- Sits between a dome lidar and the bracket that carries it, in the head of a cleaning robot.
- Datum: the bracket's face, 3 mm steel, tilted 30° down to the front, and the middle of its hole pattern.
- Bracket: four 4.5 mm holes on 48 × 36 mm, and a 16 mm hole in the middle for the lead.
- Lidar: base 65 × 65 mm with 6 mm corners; four M4 threads on the same pattern, 9 mm deep; lead in the middle. It weighs 265 g and gives off 7 W.
- The lidar's base must be held square while its screws are started blind, from below.
- A turn of up to 1° about the lidar's own axis is calibrated out.
- Dry, under a cover. 2,000 a year.

The part has two jobs: to hold the lidar square during assembly, and to lead its 7 W into the bracket. Aluminium 6061-T6 conducts well and mills quickly. At 2,000 a year a milled plate is cheaper to start than a casting with its own tool, and it comes out flat on both faces.

The plate measures 76 × 74 × 8 mm. A pocket 65.2 mm square and 2 mm deep takes the 65 mm base with 0.2 mm of play, so the threads stand over the holes before the first screw bites.

Under the pocket 6 mm remain. An M4 × 16 screw through 3 mm of bracket and 6 mm of seat then enters the lidar by 7 mm, short of the thread's end.

The pocket doesn't fix the lidar to the bracket; the holes do that. Their 0.25 mm of play, 30 mm from the middle, allows a turn of 0.5°, within what calibration takes out.

CAD program (build123d, mm):

```python
"""Lidar seat. The pocket locates the lidar's base."""

import math
from build123d import *

ON_BASE = (Align.CENTER, Align.CENTER, Align.MIN)
SIDES = (-1, 1)
CUT = Mode.SUBTRACT
CLEARANCE = {3: 3.4, 4: 4.5, 5: 5.5, 6: 6.6, 8: 9}  # screw size: through hole


def level(z):
    return Plane.XY.offset(z)


def tan(degrees):
    return math.tan(math.radians(degrees))


def peg(point, way, diameter, length, draft=0):
    """A cylinder from point along way; it widens by draft degrees."""
    plane = Plane(origin=point, z_dir=way)
    if not draft:
        return Solid.make_cylinder(diameter / 2, length, plane)
    return Solid.make_cone(diameter / 2, diameter / 2 + length * tan(draft), length, plane)


def holes(plane, diameter, points, depth):
    """Holes into the piece that is being built, from the plane against its normal."""
    add([peg(plane.from_local_coords(p), -plane.z_dir, diameter, depth) for p in points], mode=CUT)


def grid(width, height, u=0, v=0):
    return [(u + a * width / 2, v + b * height / 2) for a in SIDES for b in SIDES]


LIDAR_SEAT_T = 6
LIDAR_SCREWS = grid(48, 36)
LIDAR_SEAT, LIDAR_POCKET = (76, 74, LIDAR_SEAT_T + 2), (65.2, 6, 16)  # the pocket's width and corner, the hole for the lead

width, corner, lead = LIDAR_POCKET
with BuildPart() as seat:
    Box(*LIDAR_SEAT, align=ON_BASE)
    with BuildSketch(level(LIDAR_SEAT_T)):
        RectangleRounded(width, width, corner)
    extrude(amount=LIDAR_SEAT[2], mode=CUT)
    holes(level(LIDAR_SEAT_T), CLEARANCE[4], LIDAR_SCREWS, LIDAR_SEAT_T)
    holes(level(LIDAR_SEAT_T), lead, [(0, 0)], LIDAR_SEAT_T)

result = seat.part
```
